Design the cross member that ties the two upper rails of a subsea vehicle's frame and holds down a pair of float blocks.

Datum: the vehicle's centre line, at the rails' half height. The rails are 6061-T6 tubes, 76.2 mm high, and their inner faces stand at ±823.8 mm. The blocks rest level with the rails' top. A lifting girder lies flat against the aft side, 31.75 mm behind the line of the rods. To the fore side, 512 mm to port, is welded the end of a fore-and-aft beam, whose other end is on the next cross member. Midway it carries a side thruster, which pushes 2.6 kN to port or starboard, 275 mm below the rails' half height; beam and thruster weigh about 30 kg.

Four upright M16 rods pass through at ±330 and ±650 mm, each in a welded sleeve of 22.2 mm outside diameter that takes the clamping force.

Each block weighs 115 kg in air, and a snatch on the crane makes that 3 g. In water each pulls up with 1.7 kN. At 2,500 m the sea's pressure must reach its inside, and no water may stay there on deck. Two are needed a year.

Box tube in 6061 suits this best: it welds to the rails, and its flat side lies against the girder. The section is 63.5 mm wide, which puts the aft face 31.75 mm from the rods, and 76.2 mm high, flush with the rails. It is sawn square to 1,647.6 mm and drilled in a jig.

If this beam alone carried both blocks at 3 g, 6.8 kN spread over 1.65 m would give 1.4 kN m. At the inner rod holes, where the top and bottom walls are cut, the stress is about 47 MPa. Half the weight of the thruster and its beam, 0.44 kN at 3 g, adds 0.1 kN m at the port one, which makes 51 MPa. In water the thrust bends this beam with 0.36 kN m and the blocks' pull with 0.7 kN m, together less than the snatch. Welded 6061 keeps roughly 110 MPa, so the 7.94 mm wall is ample.

The four 22.2 mm holes run through both walls, so each sleeve can be welded at both ends. Two 9 mm holes in the underside, 60 mm from the ends, let the sea in as the vehicle dives and drain the tube on deck.

CAD program (CadQuery, mm):

```python
"""Fore top beam."""

import cadquery as cq

HALF = 900  # half of the width
TUBE, POST, TUBE_WALL, TUBE_CORNER = 76.2, 63.5, 7.94, 10
INSIDE = HALF - TUBE
ROD_SLEEVE = (22.225, 2.5)  # tube and wall
ROD_Y = (330, 650)


def box_tube(width, x0, x1):
    """Frame tube along x, TUBE high."""
    plane = cq.Workplane("YZ", origin=(x0, 0, 0))
    outside = plane.rect(width, TUBE).extrude(x1 - x0).edges("|X").fillet(TUBE_CORNER)
    inside = (
        plane.rect(width - 2 * TUBE_WALL, TUBE - 2 * TUBE_WALL)
        .extrude(x1 - x0)
        .edges("|X")
        .fillet(TUBE_CORNER - TUBE_WALL)
    )
    return outside.cut(inside)


x0 = -INSIDE
x1 = INSIDE

bottom = cq.Workplane("XY", origin=(0, 0, -TUBE / 2))
flooding_holes = bottom.pushPoints([(x0 + 60, 0), (x1 - 60, 0)]).circle(9 / 2).extrude(TUBE_WALL)
rod_holes = (
    bottom.pushPoints([(s * y, 0) for y in ROD_Y for s in (-1, 1)])
    .circle(ROD_SLEEVE[0] / 2)
    .extrude(TUBE)
)

beam = box_tube(POST, x0, x1).cut(flooding_holes).cut(rod_holes)

result = beam
```
